This back part holds a cable duct on a 19-inch rack (face 482.6 x 43.66 mm, M6 holes in columns 465.1 apart at 15.875 pitch, under 450 wide behind the rails), and lets 24 cords of 6 mm leave at each end and others, with 11.7 x 8 plugs, go to the rear. From the rail plane, rack centre and mid-height, it carries above and below an ABS V-0 finger row 376.2 long, whose inner root face lies 17.7 from mid-height, with 2 mm pegs at x = 0 and ±171, 6.5 in front; at x = ±205.75 a cover tongue 20.2 high reaches back to 61.5 in front. Cords load it with 30 N about 35 in front, indoors at up to 60 °C under UL 94 V-0; a moulder without lifters makes 60,000 a year.

The finger rows are ABS V-0, so this part is too, and solvent cement can fuse them. It is injection moulded, with side dies above and below.

- A 3 mm front wall runs out into the slotted ears. Behind it a beam 10.5 deep resists the cords' twist; pockets 7.5 wide keep its walls near 3.
- Two windows of 76 x 25.5 pass plugs and leave the middle whole for stiffness and the sprue.
- Shelves 2 thick carry the rows. The middle peg hole is 2.2 round; the outer ones are 3.2 long, to take scatter in length.
- Hollow end posts, rounded R6.5 toward the cords, leave 19.5 between them at the front wall and 20.6 at their front ends. That gives the tongue 0.2 of play above and below. Behind it 1,170 mm² stays open, which 24 cords fill to 58%.

CAD program (CadQuery, mm):

```python
"""Body."""

from math import radians, tan
import cadquery as cq

PANEL_W, PANEL_H = 482.6, 43.66
HOLE_SPAN, HOLE_PITCH = 465.1, 15.875
HOLE_L, HOLE_W = 11, 7
FRONT_T, EAR_R = 3, 4
BEAM_L, BEAM_D, BLEND_R = 440, 10.5, 1.5
POCKET_W, RIB_T = 7.5, 1.6
RIBS_X = (0, 31, 62, 96.5, 122, 147, 192)
WEB_T = 2.4  # middle web and window linings
WINDOW_X, WINDOW_L, WINDOW_H, WINDOW_R, RIM_R = 123, 76, 25.5, 6, 2
DISH_D, DISH_DEPTH, SPRUE_D = 16, 0.6, 8
DRAFT = 0.5
SIDE_DRAFT = 1
LAND, PLAY, RUN = 0.5, 0.2, 0.05  # least edge; room between pieces; lean of two short faces
FINGERS = 11
PITCH = 34.2
BLADE_T, ROOT_T, CORD_R = 2, 2.5, 0.8
ROOT_Y = -12.5
ROOT_R = 5
NECK_Y = -59
TOP_Z = PANEL_H / 2 - 1.6
ROW_L = FINGERS * PITCH
HINGE_X = PITCH * (FINGERS - 1) / 2
RIDGE_Y = -66.5
SHELF_Y, SHELF_T = -9, 2
PEG_Y, PEG_D = -6.5, 2  # three pegs locate a row
END_GAP = 0.5  # between a row's end and the post, for the scatter of both mouldings' lengths
POST_X, POST_W, POST_H, POST_R, POST_T = 205.75, 18.5, 10.5, 6.5, 2
POST_EDGE, BARB_X, BARB_W = 196, 190, 2.5


def rise(run, angle=DRAFT):
    return run * tan(radians(angle))


def outline(*corners):
    """A polygon; a third number rounds that corner."""
    points = [cq.Vector(corner[0], corner[1], 0) for corner in corners]
    sketch = cq.Sketch().face(cq.Wire.makePolygon(points, close=True))
    for u, v, radius in (corner for corner in corners if len(corner) == 3):
        sketch = sketch.reset().vertices(cq.selectors.NearestToPointSelector((u, v, 0))).fillet(radius)
    return sketch.reset()


def both_sides(*widths):
    """The corners of a plan that is symmetric about x = 0, from (width, y) or (width, y, radius)."""
    return [(-w / 2, *rest) for w, *rest in widths] + [(w / 2, *rest) for w, *rest in widths[::-1]]


def inner_face(y, up=0):
    """(y, z) on the inner face of the upper row, which thins toward the front, or so far above it."""
    return y, TOP_Z - ROOT_T + (ROOT_T - BLADE_T) * (y + FRONT_T) / (NECK_Y + FRONT_T) + up


def shelf():
    """What carries the upper row: a ledge on the front wall, with holes for the pegs."""
    foot = inner_face(-FRONT_T, -SHELF_T)
    section = outline((-FRONT_T / 2, PANEL_H / 2), (-FRONT_T, PANEL_H / 2), (*inner_face(-FRONT_T - RUN), 2 * LAND), inner_face(SHELF_Y),
                      (*inner_face(SHELF_Y, -SHELF_T), LAND), (*foot, CORD_R), (foot[0], foot[1] - 1.1 * CORD_R), (-FRONT_T / 2, foot[1] - 1.1 * CORD_R))
    reach = POST_X - POST_W / 2 + POST_T / 2
    holes = (
        cq.Workplane("XY", origin=(0, PEG_Y, 0))
        .circle((PEG_D + PLAY) / 2)
        .pushPoints([(-HINGE_X, 0), (HINGE_X, 0)])
        .slot2D(PEG_D + 6 * PLAY, PEG_D + PLAY)
        .extrude(TOP_Z)
    )
    return cq.Workplane("YZ", origin=(-reach, 0, 0)).placeSketch(section).extrude(2 * reach).cut(holes)


def trough():
    """The hollow of the upper right end post."""
    length, width = -RIDGE_Y - FRONT_T - POST_T, POST_W - 2 * POST_T
    mouth = cq.Plane(origin=(POST_X, -FRONT_T, TOP_Z), xDir=(1, 0, 0), normal=(0, 0, -1))
    return (
        cq.Workplane(mouth)
        .polyline(both_sides((width, 0), (width - 2 * rise(length), length)))
        .close()
        .extrude(POST_H - POST_T, taper=SIDE_DRAFT)
        .faces("<Z").edges("<X or >X").fillet(POST_R - POST_T)
        .faces("<Y or >Y").edges().filter(lambda e: e.Center().z < TOP_Z - LAND).fillet(POST_T / 2)
    )


def end_post():
    """The upper right end post: round toward the cords, blended into the front wall, with a barb and the round root of the last slot."""
    wall, start = (POST_X, -FRONT_T, TOP_Z), ROW_L / 2 + END_GAP
    heel = POST_EDGE + rise(ROOT_Y - RIDGE_Y)
    plan = outline((POST_X, 0), (HINGE_X, 0), (HINGE_X, ROOT_Y), (POST_EDGE, ROOT_Y, ROOT_R), (heel, RIDGE_Y + BARB_W + 1),
                   (BARB_X, RIDGE_Y + BARB_W), (BARB_X + RUN, RIDGE_Y), (POST_X, RIDGE_Y))
    round_post = cq.Sketch().rect(POST_W, 2 * POST_H).vertices().fillet(POST_R).reset()
    plate = cq.Workplane("XZ", origin=wall).rect(POST_W + 3 * BLEND_R, 2 * POST_H + 3 * BLEND_R).extrude(-FRONT_T / 2)
    foot = cq.selectors.BoxSelector(
        (POST_X - POST_W / 2 - BLEND_R, -FRONT_T - LAND, TOP_Z - POST_H - BLEND_R),
        (POST_X + POST_W / 2 + BLEND_R, -FRONT_T + LAND, TOP_Z + POST_H + BLEND_R),
        boundingbox=True,
    )
    above = cq.Workplane("XY", origin=(POST_X, 0, TOP_Z)).rect(2 * POST_W, -3 * RIDGE_Y).extrude(2 * POST_H)
    barb = (
        cq.Workplane("YZ", origin=(start, 0, 0))
        .polyline([inner_face(0), inner_face(RIDGE_Y), (RIDGE_Y, TOP_Z), (0, TOP_Z)])
        .close()
        .extrude(POST_X - start)
        .intersect(cq.Workplane("XY").placeSketch(plan).extrude(TOP_Z))
    )
    return (
        cq.Workplane("XZ", origin=wall)
        .placeSketch(round_post)
        .extrude(-RIDGE_Y - FRONT_T, taper=DRAFT)
        .union(plate)
        .edges(foot).fillet(BLEND_R)
        .cut(above)
        .union(barb)
        .cut(trough())
    )


def pockets():
    """The upper pockets of the back beam, which spare a lining round each window; their corners are rounded by half a wall."""
    top, lining, ribs = PANEL_H / 2, WINDOW_H / 2 + WEB_T, sorted({side * x for x in RIBS_X for side in (-1, 1)})
    hump = both_sides((WINDOW_L + 2.5 * WEB_T, WEB_T / 2, RIM_R), (WINDOW_L + 2.5 * WEB_T - 2 * rise(lining, SIDE_DRAFT), lining, WINDOW_R + WEB_T))
    floor = [(middle + x, *rest) for middle in (-WINDOW_X, WINDOW_X) for x, *rest in hump]
    section = outline((-BEAM_L / 2, top), (-BEAM_L / 2, WEB_T / 2), *floor, (BEAM_L / 2, WEB_T / 2), (BEAM_L / 2, top))
    across = outline((0, top), (rise(top), 0), (POCKET_W - rise(top), 0), (POCKET_W, top))
    room = (
        cq.Workplane("XZ", origin=(0, BEAM_D, 0))
        .placeSketch(section)
        .extrude(2 * BEAM_D)
        .intersect(cq.Workplane("YZ", origin=(-BEAM_L / 2, 0, 0)).placeSketch(across).extrude(BEAM_L))
        .edges("not |Y")
        .filter(lambda e: e.Center().z < top - LAND and abs(e.Center().x) < BEAM_L / 2 - LAND)
        .fillet(BLEND_R)
    )
    # Cross ribs and end walls
    for x, thick in ((-BEAM_L / 2, 2 * RIB_T), *((x, RIB_T) for x in ribs), (BEAM_L / 2, 2 * RIB_T)):
        room = room.cut(
            cq.Workplane("XZ", origin=(x, BEAM_D, 0))
            .polyline(both_sides((thick + 2 * rise(top), 0), (thick, top)))
            .close()
            .extrude(2 * BEAM_D)
        )
    return (
        room.faces("%PLANE")
        .filter(lambda f: abs(f.normalAt().x) > 0.99 and f.BoundingBox().zmax > top - LAND)
        .edges()
        .filter(lambda e: e.Center().z < top - LAND)
        .fillet(RIB_T / 2)
    )


post, ledge, hollows = end_post(), shelf(), pockets()

# Front wall with its ears, and the beam behind it
plan = outline(*both_sides((PANEL_W, -FRONT_T), (PANEL_W, 0), (BEAM_L + 2 * rise(BEAM_D, SIDE_DRAFT), 0, BLEND_R), (BEAM_L, BEAM_D, BLEND_R)))
body = (
    cq.Workplane("XY", origin=(0, 0, -PANEL_H / 2))
    .placeSketch(plan)
    .extrude(PANEL_H)
    .edges("|Y").edges("<X or >X").fillet(EAR_R)
)

# Windows to the rear, drafted both ways from the parting, with round rims
window = cq.Sketch().rect(WINDOW_L, WINDOW_H).vertices().fillet(WINDOW_R).reset()
for side, depth in ((-1, FRONT_T), (1, BEAM_D)):
    parting = cq.Plane(origin=(WINDOW_X, 0, 0), xDir=(1, 0, 0), normal=(0, side, 0))
    opening = cq.Workplane(parting).placeSketch(window).extrude(depth, taper=-SIDE_DRAFT)
    body = body.cut(opening).cut(opening.mirror("YZ"))
rims = [e for f in body.faces("<Y or >Y").vals() for w in f.innerWires() for e in w.Edges()]
body = body.newObject(rims).fillet(RIM_R)

# Rack holes
body = body.cut(cq.Workplane("XZ").rarray(HOLE_SPAN, HOLE_PITCH, 2, 3).slot2D(HOLE_L, HOLE_W).extrude(FRONT_T))

# The dish in which the sprue is cut off
slope = rise(DISH_DEPTH, 30)
dish = (
    cq.Workplane("XY")
    .polyline([(SPRUE_D / 2, BEAM_D), (SPRUE_D / 2 + slope, BEAM_D - DISH_DEPTH), (DISH_D / 2 - slope, BEAM_D - DISH_DEPTH), (DISH_D / 2, BEAM_D)])
    .close()
    .revolve(360, (0, 0, 0), (0, 1, 0))
)
body = body.cut(dish)

# End posts, shelves and pockets; the lower pockets are like the upper ones
for turn in (0, 180):
    for piece in (post, post.mirror("YZ"), ledge):
        body = body.union(piece.rotate((0, 0, 0), (0, 1, 0), turn))
for turn in (0, 180):
    body = body.cut(hollows.rotate((0, 0, 0), (0, 1, 0), turn))

result = body
```
